Between a robot's forearm and its wrist housing goes a plate that carries the two wrist motors. Coordinates: forearm axis (0, 0), y left, z up.

Both neighbours' end faces run from y -12 to -130 and z -71 to 71. They are joined by M6 screws at (-117, ±47), (-119, 4) and (-22, ±52), and by 5 mm dowels at (-28, 38) and (-121, -34). The housing has M4 threads at (-110, ±58) and (-30, -39), so that the wrist can be built first.

The motors, at (-67, 31) and (-73.5, -31), are 60 mm square: pilot 50 x 3, four M4 on 70 at 45°, flange 7 thick. Their 24 mm pinions reach forward into greased chambers in the housing. A moving hose guide needs a 64 mm clear circle round (0, 0).

The payload puts 100 N m through the joint. IP67; 3,000 a year.

The plate is squeezed between two castings, so it has to be flat, parallel and stiff more than strong. I mill it from 6061: one face, the outline and every hole in one set-up, then the other face, to 10 mm, in a second. Only the rim is painted; the faces, bores and threads stay bare, as paint there would spoil the fits and let the screws go slack.

Its outline follows the two end faces. The 64 mm circle for the hose guide takes a bite out of the inner edge. Each motor has a 50 mm pilot bore with an O-ring recess, then a 28 mm hole. The 24 mm pinion passes that with 2 mm all round, so a motor comes out with its pinion on. The rest of the plate closes the grease chambers. Neither face has a gasket or a groove, so both get liquid sealant at assembly. Two of the motors' M4 holes open into the grease, so the motor screws get threadlocker, which seals their threads.

At 10 mm the motors' M4 threads hold 9 mm of a 16 mm screw, and no tip reaches the gears. Three M4 screws, sunk 4.5 mm, hold the plate on the housing until the M6 screws clamp the whole joint. Both dowels pass right through, so one pair lines up all three pieces.

The model, in build123d:

```python
"""Wrist motor plate.

X here is the brief's y (left) and Y its z (up). Z = 0 is the face on the forearm, where the motors sit; Z runs forward to the wrist housing.
"""

import math
from collections import namedtuple
from build123d import *

LEAD_IN = 0.5  # chamfer of seats, spigots and shaft ends
SQUEEZED = 0.8  # of a rubber seal's free thickness
FINE_CORD = 1
PITCH = {3: 0.5, 4: 0.7, 5: 0.8, 6: 1, 8: 1.25, 10: 1.5, 12: 1.75, 16: 2}
CLEARANCE = {3: 3.4, 4: 4.5, 5: 5.5, 6: 6.6, 8: 9, 10: 11, 12: 13.5, 16: 18}
COUNTERBORE = {4: 8, 5: 9.5, 6: 11, 8: 15, 10: 18, 12: 20, 16: 36}
Holes = namedtuple("Holes", "name at points d depth screw thread pitch sink reamed above", defaults=(0, 0, 0, None, False, 0))
Bore = namedtuple("Bore", "name at d depth fit centre above", defaults=(False, (0, 0), 0))
Pocket = namedtuple("Pocket", "name at circles depth above", defaults=(0, 0))
Gear = namedtuple("Gear", "module teeth start width")
Hypoid = namedtuple("Hypoid", "teeth offset lead head depth flanks toe heel tip face")
Key = namedtuple("Key", "width height length sunk hub")  # DIN 6885 A: depths in shaft and hub


def top(z, x=0, y=0):
    return Plane((x, y, z), (1, 0, 0), (0, 0, 1))


def back(plane):
    """The same face seen from its other side; points on it are flipped()."""
    return Plane(plane.origin, plane.x_dir, -plane.z_dir)


def flipped(points):
    return [(p[0], -p[1], *p[2:]) for p in reversed(points)]


def on(plane, x=0, y=0, z=0, turn=0):
    return Plane(plane.location * Pos(x, y, z) * Rot(0, 0, turn))


def polar(radius, angle, centre=(0, 0)):
    return centre[0] + radius * math.cos(math.radians(angle)), centre[1] + radius * math.sin(math.radians(angle))


def bolt_circle(d, count, start=0):
    return [polar(d / 2, start + 360 * k / count) for k in range(count)]


def slope(angle):
    return math.tan(math.radians(angle))


def tapped(name, at, points, screw, thread, through=False, pitch=0, sink=None, above=0):
    pitch = pitch or PITCH[screw]
    return Holes(name, at, points, screw - pitch, thread if through else thread + 3 * pitch, screw, thread, pitch, sink, False, above)


def clear(name, at, points, screw, depth, sunk=None, above=0):
    return Holes(name, at, points, CLEARANCE[screw], depth, screw, sink=None if sunk is None else (COUNTERBORE[screw], sunk), above=above)


def dowels(name, at, points, d, depth):
    return Holes(name, at, points, d, depth, reamed=True)


def sealed_bore(name, at, d, depth, cord):
    """A fitted bore with a recess at its mouth, in which the mating face squeezes an O-ring."""
    recess = SQUEEZED * cord
    return [Bore("O-ring seat", at, d + 2.8 * cord, recess), Bore(name, on(at, z=-recess), d, depth - recess, True)]


Motor = namedtuple("Motor", "name side length cap flange pilot spigot circle screw shaft reach tap key grams rating")
KEY_3 = Key(3, 3, 16, 1.8, 1.4)
WRIST_MOTOR = Motor("Wrist motor", 60, 160, 22, 7, 50, 3, 70, 4, 9, 30, 3, KEY_3, 2200, "0.6 kW, 1.9 N m at stall, 5.7 peak, up to 5000 rpm, 200 V 3.8 A")
LINER_D = 60
BULGE_INNER = -12
BULGE = [(-38, 51, 20), (-110, 61, 8), (-119.5, 34, 10), (-120.5, 0, 10)]  # the upper corner circles of the plate's outline: y, z, r
WRIST_PINION, WRIST_WHEEL = Gear(1, 22, 0, 11), Gear(1, 38, 0, 10)
WRIST_CENTRES = (WRIST_PINION.teeth + WRIST_WHEEL.teeth) * WRIST_WHEEL.module / 2
HYPOID = {"J5": Hypoid(38, -30, 5.6, 17.6, 3, (15, 35), 39, 49.5, 26, 19), "J6": Hypoid(18, 18, 8, 17.6, 3, (15, 38), 24.5, 33, 15, 19)}
SHAFT_AT = {"J5": (-97, -HYPOID["J5"].offset), "J6": (-100.5, -HYPOID["J6"].offset)}  # the shafts in the wrist housing that the motors' pinions drive: y, z
MOTOR_AT = {axis: (SHAFT_AT[axis][0] + math.sqrt(WRIST_CENTRES ** 2 - (z - SHAFT_AT[axis][1]) ** 2), z) for axis, z in (("J5", 31), ("J6", -31))}
OUTER_BOLTS, INNER_BOLTS = [(-117, 47), (-119, 4), (-117, -47)], [(-22, 52), (-22, -52)]
WRIST_DOWELS, MOTOR_PLATE_SCREWS = [(-28, 38), (-121, -34)], [(-110, 58), (-110, -58), (-30, -39)]
MOTOR_PLATE_THICK, PINION_WAY = 10, 28  # each motor comes out with its pinion
MOTOR_PLATE_OUTLINE = [(BULGE_INNER - 5, 53, 5), *BULGE, *flipped(BULGE[:-1]), (BULGE_INNER - 5, -53, 5)]
MOTOR_PLATE_BOLTS = clear("plate screws", back(top(0)), flipped(MOTOR_PLATE_SCREWS), 4, MOTOR_PLATE_THICK + 1, sunk=4.5)
MOTOR_PLATE_CUTS = [
    Bore("conduit scoop", back(top(0)), LINER_D + 4, MOTOR_PLATE_THICK + 1),
    *[cut for face in (back(top(0, *at)) for at in MOTOR_AT.values()) for cut in (
        *sealed_bore("motor pilot", face, WRIST_MOTOR.pilot, 4.5, FINE_CORD),
        Bore("pinion way", on(face, z=-4.5), PINION_WAY, 6.5),
        tapped("motor threads", face, bolt_circle(WRIST_MOTOR.circle, 4, 45), 4, MOTOR_PLATE_THICK + 2, True))],
    clear("wrist screws", back(top(0)), flipped(OUTER_BOLTS + INNER_BOLTS), 6, MOTOR_PLATE_THICK + 1),
    dowels("wrist dowels", back(top(0)), flipped(WRIST_DOWELS), 5, MOTOR_PLATE_THICK + 1),
    MOTOR_PLATE_BOLTS,
]


def outline(circles):
    """The belt round circles (x, y, r) listed anticlockwise; a negative r is a hollow corner."""
    if len(circles) == 1:
        return Pos(*circles[0][:2]) * Wire.make_circle(circles[0][2])
    pairs = list(zip(circles, circles[1:] + circles[:1]))
    normals = [math.degrees(math.atan2(b[1] - a[1], b[0] - a[0]) - math.acos((a[2] - b[2]) / math.dist(a[:2], b[:2]))) for a, b in pairs]
    edges = []
    for k, (a, b) in enumerate(pairs):
        start, end = normals[k - 1], normals[k]
        sweep = (end - start) % 360 - 360 * (a[2] < 0)
        edges.append(Edge.make_three_point_arc(*(polar(a[2], start + sweep * t, a) for t in (0, 0.5, 1))))
        edges.append(Edge.make_line(polar(a[2], end, a), polar(b[2], end, b)))
    return Wire(edges)


def prism(plane, circles, z0, z1):
    return Solid.extrude(plane.offset(z0) * Face(outline(circles)), plane.z_dir * (z1 - z0))


def revolved(plane, points):
    """A solid about the plane's z through (r, z) or (r, z, fillet) corners."""
    with BuildPart() as solid:
        with BuildSketch(Plane(plane.origin, plane.x_dir, -plane.y_dir)) as section:
            Polygon(*[p[:2] for p in points], align=None)
            for r, z, radius in (p for p in points if len(p) == 3):
                fillet(section.vertices().sort_by_distance((r, z))[0], radius)
        revolve(axis=Axis(plane.origin, plane.z_dir))
    return solid.part.solid()


def drill_point(d):
    """Height of a carbide drill's point; the large drills are flat."""
    return d / 2 * slope(20) if d <= 25 else 0


def cutters(feature):
    """The solids that a machined feature takes away."""
    at, high = feature.at, feature.above
    if isinstance(feature, Pocket):
        return [prism(at, feature.circles, -feature.depth, high)]
    r, deep = feature.d / 2, -feature.depth
    if isinstance(feature, Bore):
        mouth = [(r, -LEAD_IN), (r + LEAD_IN, 0)] if feature.fit else [(r, high)]
        return [revolved(on(at, *feature.centre), [(0, deep), (r, deep), *mouth, (0, high)])]
    wall = [(0, deep - drill_point(feature.d)), (r, deep)]
    if feature.reamed:
        wall = [(0, deep - 1 - drill_point(feature.d - 0.2)), (r - 0.1, deep - 1), (r - 0.1, deep), (r, deep)]
    if feature.thread:
        wall += [(r, -feature.thread)] * (feature.thread < feature.depth) + [(feature.screw / 2, -feature.thread)]
    if feature.sink:
        wall += [(wall[-1][0], -feature.sink[1]), (feature.sink[0] / 2, -feature.sink[1])]
    hole = revolved(Plane.XY, wall + [(wall[-1][0], high), (0, high)])
    return [on(at, *point).location * hole for point in feature.points]


def machine(*features):
    """Takes the features off the part that is being built."""
    batches = [cutters(feature) for feature in features if isinstance(feature, Pocket)]
    batches += [[solid for feature in features if isinstance(feature, kind) for solid in cutters(feature)] for kind in (Bore, Holes)]
    for solids in filter(None, batches):
        add(solids, mode=Mode.SUBTRACT)


with BuildPart() as plate:
    add(prism(Plane.XY, MOTOR_PLATE_OUTLINE, 0, MOTOR_PLATE_THICK))
    machine(*MOTOR_PLATE_CUTS)

result = plate.part
```
